Needed: 50,000 a year, for one end of a cabinet lock that sits in a slot through a wooden door.

- It locates the lock in the slot of all but the thinnest doors, bears on the door's inside face, and carries the clamping screw's force. Datum: the chamber's end face and, for heights, the top of the back plate it stands on.
- Door slot: 25 mm wide, round end 20 mm out. The door's inside face, or packing on it, lies at height 3.5.
- An M4 screw, 11.5 mm out, pulls a tubular post, 7.7 mm across, down onto the part at height 9, with about 1,900 N.
- A frame tab, 6 mm wide and reaching 6.7 mm out, rests on it at height 7.5. An M3 screw passes through both, 3.7 mm out.
- The back plate below is 35 mm wide and reaches 30 mm out.
- Dry rooms.

The slot sets the main shape: a round-ended boss 24 mm wide that ends 19.5 mm out, so it has half a millimetre of room on each side and at the end. A flange 27 mm wide and 1.5 thick laps the wood round it.

I die cast it in zinc. The boss is cored from below to side walls of about 2 mm, which keeps the casting fairly even; its roof is 2 mm thick beside the frame's tab and 3.5 mm beyond it. A solid island, 9.5 mm wide, stays round both screws, so the clamping force runs straight down to the back plate. The post's foot bears on about 26 mm², or 73 MPa.

The top steps down from 9 to 7.5 mm for the frame's tab. The boss's sides have 2 degrees of draft and the core 2.5. The face toward the chamber, up to 7.5 mm high, would drag in the die if it were upright. So it too has 2 degrees, leaning away from the chamber above and below the middle of the flange's edge, which takes off less than 0.2 mm. Both screw holes are cast with a slight taper, 4.5 and 3.4 mm at the narrow end, so nothing needs machining. Tumbling takes off the flash.

The model, in FreeCAD:

```python
"""End block."""

import math

import FreeCAD as App
import Part
from FreeCAD import Vector

BACK_Z = 14
BACK_W = 35
RIM_W = 27
END_L = 24.5
END_T = 1.5
DOOR_Z = 17.5
END_UNDER = DOOR_Z - END_T - BACK_Z
BOSS_D, BOSS_Y, BOSS_Z, LEDGE_Y = 24, 57.5, 23, 57.3
MOUNT_Y = 61.5  # M4 mounting screws
TAB_Y = 53.7
TAB_Z = 21.5
CHAMBER_L = 100


def slot(length, d, z, height, taper):
    """Slot along Y, length between centres, narrowing from z up or down."""
    r1 = d / 2
    r2 = r1 - abs(height) * math.tan(math.radians(taper))
    if height < 0:
        z, height, r1, r2 = z + height, -height, r2, r1
    y = length / 2
    end = Part.makeCone(r1, r2, height, Vector(0, y, z), Vector(0, 0, 1), 180)
    other_end = end.rotated(Vector(0, 0, 0), Vector(0, 0, 1), 180)
    profile = Part.makePolygon(
        [
            Vector(-r1, -y, z),
            Vector(r1, -y, z),
            Vector(r2, -y, z + height),
            Vector(-r2, -y, z + height),
            Vector(-r1, -y, z),
        ]
    )
    middle = Part.Face(profile).extrude(Vector(0, length, 0))
    return middle.fuse([end, other_end]).removeSplitter()


width = RIM_W
radius = RIM_W / 2 - 0.5

y0, wall = CHAMBER_L / 2, 2
top, ledge = BOSS_Z - BACK_Z, TAB_Z - BACK_Z
boss_l = 2 * (BOSS_Y - y0)  # between the slot's centres

part = Part.makeBox(width, 2 * END_L, END_T, Vector(-width / 2, -END_L, END_UNDER))
part = part.makeFillet(radius, [e for e in part.Edges if e.BoundBox.ZLength > 1])
part = part.makeChamfer(
    0.4, [e for e in part.Edges if e.BoundBox.ZMin > END_UNDER + END_T - 0.1]
)
part = part.fuse(
    [
        slot(boss_l, BOSS_D, END_UNDER, height, 2)
        for height in (top - END_UNDER, -END_UNDER)
    ]
).removeSplitter()
# foot of the boss, above and below the plate
foot = App.BoundBox(
    -BOSS_D / 2 - 0.5,
    -END_L + 3,
    END_UNDER - 0.1,
    BOSS_D / 2 + 0.5,
    END_L - 3,
    END_UNDER + END_T + 0.1,
)
part = part.makeFillet(0.5, [e for e in part.Edges if foot.isInside(e.BoundBox)])
part = part.cut(
    Part.makeBox(
        BACK_W, 2 * (LEDGE_Y - y0), top, Vector(-BACK_W / 2, y0 - LEDGE_Y, ledge)
    )
)

# cored from below
core_d = BOSS_D - 2 * wall
part = part.cut(slot(boss_l, core_d, 0, ledge - wall, 2.5))
pillar = slot(MOUNT_Y - TAB_Y, 9.5, ledge - wall, wall - ledge, 2)
part = part.fuse(
    pillar.translated(Vector(0, (TAB_Y + MOUNT_Y) / 2 - y0, 0))
).removeSplitter()
part = part.makeFillet(
    0.4,
    [
        e
        for e in part.Edges
        if e.BoundBox.ZMin > ledge - wall - 0.1 and e.BoundBox.ZMax < ledge - wall + 0.1
    ],
)

for y, d in ((TAB_Y, 3.4), (MOUNT_Y, 4.5)):
    part = part.cut(Part.makeCone(d / 2, d / 2 + 0.3, top, Vector(0, y - y0, 0)))

# ejector marks
for x in (-6, 6):
    part = part.cut(Part.makeCylinder(2, 0.1, Vector(x, 13.5, top - 0.1)))

# keep the +Y half; its face has draft, up and down from the middle of the flange's edge
middle_z = END_UNDER + END_T / 2
draft = top * math.tan(math.radians(2))
half = Part.makePolygon(
    [
        Vector(-BACK_W, 0, middle_z),
        Vector(-BACK_W, draft, middle_z + top),
        Vector(-BACK_W, 2 * END_L, middle_z + top),
        Vector(-BACK_W, 2 * END_L, middle_z - top),
        Vector(-BACK_W, draft, middle_z - top),
        Vector(-BACK_W, 0, middle_z),
    ]
)
part = part.common(Part.Face(half).extrude(Vector(2 * BACK_W, 0, 0)))

result = part
Part.show(result)
```
